A servo motor's 1.5 mm shaft, with a knurl 1.55 mm over its ridges on the last 1.8 mm, needs a pinion that stays on without glue at 13,400 rpm and 2 mN m of stall torque. It drives a 51-tooth nylon wheel (module 0.3, 20° pressure angle, shift −0.4, teeth thinned 0.08 mm, 1.0 mm wide) at 5.67 : 1 on 9.0 mm centres; the wheel's lower face is 0.3 mm above the start of the knurl. Once fitted, the pinion must pass through a 4.05 mm hole with the motor, and 100,000 are wanted each year.

The ratio gives 9 teeth, and at module 0.3 the root circle is only 2.19 mm across. Round the 1.5 mm bore that leaves 0.345 mm of wall. The knurl stands 0.05 mm over the bore, about 3% of its diameter. A plastic this thin would creep or split under that for good, while brass holds the grip.

The teeth are shifted outward by 0.4 module, which thickens their roots. The tip circle is then 3.54 mm and passes the 4.05 mm hole. The pinion is 1.8 mm long, the full length of the knurl, so the wheel's 1 mm face is covered with some to spare at both ends.

C360 turns and hobs freely. The blank is turned, drilled and reamed from bar, then hobbed. The bore is held to H9 for the sake of the grip, and a drill alone wouldn't keep within those 0.025 mm.

The part in FreeCAD (millimetres):

```python
"""Motor pinion."""

import math
import FreeCAD as App
import Part
from FreeCAD import Vector

STAGES = [(0.3, 9, 51, 20, 0.4, 1), (0.3, 10, 50, 25, 0.25, 1.7), (0.5, 8, 28, 25, 0.3, 3), (0.6, 10, 27, 25, 0.15, 4.3)]
TOOTH_STOCK = [(0, -0.08), (0.01, -0.06), (0.06, -0.1), (-0.04, 0)]
ROOT_ROUNDS = (0.25, 0.5)  # their height in modules, on pinions and on wheels
MOTOR_SHAFT_D = 1.5
PINION_L = 1.8
PINION_BORE = MOTOR_SHAFT_D


def polar(radius, angle, z):
    return Vector(radius * math.cos(angle), radius * math.sin(angle), z)


def gear_sizes(stage, wheel):
    """Module, teeth, shift, and the root and tip radii of one gear of a stage."""
    module, pinion_teeth, wheel_teeth, _, shift, _ = STAGES[stage]
    teeth, shift = (wheel_teeth, -shift) if wheel else (pinion_teeth, shift)
    return module, teeth, shift, module * (teeth / 2 + shift - 1.25), module * (teeth / 2 + shift + 1)


def gear_outline(stage, wheel, z):
    """Involute teeth. A pinion has a tooth on +X, a wheel a gap."""
    module, teeth, shift, root, tip = gear_sizes(stage, wheel)
    alpha = math.radians(STAGES[stage][3])
    base = module * teeth / 2 * math.cos(alpha)
    thickness = math.pi / 2 + 2 * shift * math.tan(alpha) + TOOTH_STOCK[stage][wheel] / module
    foot = root + ROOT_ROUNDS[wheel] * module
    start, step = foot if wheel else max(foot, base), 2 * math.pi / teeth

    def half_tooth(radius):
        roll = math.acos(min(base / radius, 1))
        return thickness / teeth + math.tan(alpha) - alpha - math.tan(roll) + roll

    flank = [(0, 0.45, 1)] if wheel else [(0, 0.1, 0.3), (0.3, 0.62, 1)]

    def tooth_side(side):
        """Edges of one side, up to the tip on side -1 and down from it on side 1."""
        edges = []
        if start > foot:
            points = [polar(r, side * half_tooth(start), z) for r in (foot, start)]
            edges.append(Part.LineSegment(*points[::-side]).toShape())
        for shares in flank:
            radii = [start + share * (tip - start) for share in shares]
            points = [polar(r, side * half_tooth(r), z) for r in radii]
            edges.append(Part.Arc(*points[::-side]).toShape())
        return edges[::-side]

    tip_arc = Part.Arc(*[polar(tip, side * half_tooth(tip), z) for side in (-1, 0, 1)]).toShape()
    root_arc = Part.Arc(
        polar(foot, half_tooth(start), z), polar(root, step / 2, z), polar(foot, step - half_tooth(start), z)
    ).toShape()
    tooth = tooth_side(-1) + [tip_arc] + tooth_side(1) + [root_arc]

    edges = [
        edge.rotated(Vector(0, 0, 0), Vector(0, 0, 1), (k + wheel / 2) * 360 / teeth)
        for k in range(teeth) for edge in tooth
    ]
    return Part.Face(Part.Wire(edges))


pinion = gear_outline(0, False, 0).extrude(Vector(0, 0, PINION_L))
pinion = pinion.cut(Part.makeCylinder(PINION_BORE / 2, PINION_L))

result = pinion
Part.show(result)
```
